- Grips the end of a plain round mast and joins it to a flat seat. One stands at the mast's foot and the same piece hangs inverted at its head: 20 a year.
- Datum: mast axis x = y = 0, seat z = 0. The mast is 9.525 mm thick, and its end is level with the seat.
- Seat: M4 threads at x ±16, y 0.
- At the foot, the roof's edge is 29 mm behind the axis.
- Worst load at the foot: 4.7 N m of bending in any direction and 0.8 N m of twist, from twigs catching the camera.
- The mast must come out, and turn for aiming, with a hexagon key and no marks on the rod.

Set screws would mark the rod, so the clamp closes round it. The bore is 9.6 mm, a slide fit, with a 1.2 mm slit to the rear and an M4 pinch screw across it. At a modest 1,500 N, the screw holds 2 × 1,500 × 0.15 × 4.76 mm = 2.1 N m against 0.8 of twist.

I mill it from 6061-T6: a close bore square to a flat seat is what the job needs, and a folded sheet would give neither.

The boss is 20 mm wide and 20 mm high, about twice the rod's thickness, so that bending is held over some length. The flange is 46 x 22 mm and 6 mm thick. It reaches 9 mm ahead of the axis and 13 mm behind. Both seat screws lie on the axis line, so the worst tipping is forward: 4.7/0.009 = 520 N, or 260 N on each M4 screw.

CAD program (CadQuery, mm):

```python
"""Mast clamp."""

import cadquery as cq

M4_CLEAR = 4.5
CLAMP_W, CLAMP_FRONT, CLAMP_BACK, CLAMP_FLANGE, CLAMP_BOSS_W, CLAMP_H, CLAMP_R = 46, -9, 13, 6, 20, 20, 4
CLAMP_BORE, CLAMP_LEAD, CLAMP_SLIT, CLAMP_BOLT_X, PINCH_Y, PINCH_Z = 9.6, 0.4, 1.2, 16, 8.5, 13

UP = (True, True, False)
base = cq.Workplane("XY", origin=(0, (CLAMP_FRONT + CLAMP_BACK) / 2, 0))
boss = base.box(CLAMP_BOSS_W, CLAMP_BACK - CLAMP_FRONT, CLAMP_H, centered=UP)

clamp = (
    base.box(CLAMP_W, CLAMP_BACK - CLAMP_FRONT, CLAMP_FLANGE, centered=UP)
    .edges("|Z")
    .fillet(CLAMP_R)
    .union(boss)
    .faces(">Z")
    .workplane(origin=(0, 0, 0))
    .hole(CLAMP_BORE)
    .faces(">Z")
    .edges("%CIRCLE")
    .chamfer(CLAMP_LEAD)  # lead-in
    .faces("<Z")
    .workplane(origin=(0, 0, 0))
    .rarray(2 * CLAMP_BOLT_X, 1, 2, 1)
    .hole(M4_CLEAR)
)

slit = cq.Workplane("XY").box(CLAMP_SLIT, CLAMP_BACK, CLAMP_H, centered=(True, False, False))
clamp = clamp.cut(slit)

# pinch screw: clear on one side, M4 on the other
pinch = cq.Workplane("YZ").center(PINCH_Y, PINCH_Z)
clamp = clamp.cut(pinch.circle(M4_CLEAR / 2).extrude(CLAMP_BOSS_W / 2))
clamp = clamp.cut(pinch.circle(2).extrude(-CLAMP_BOSS_W / 2))

result = clamp
```
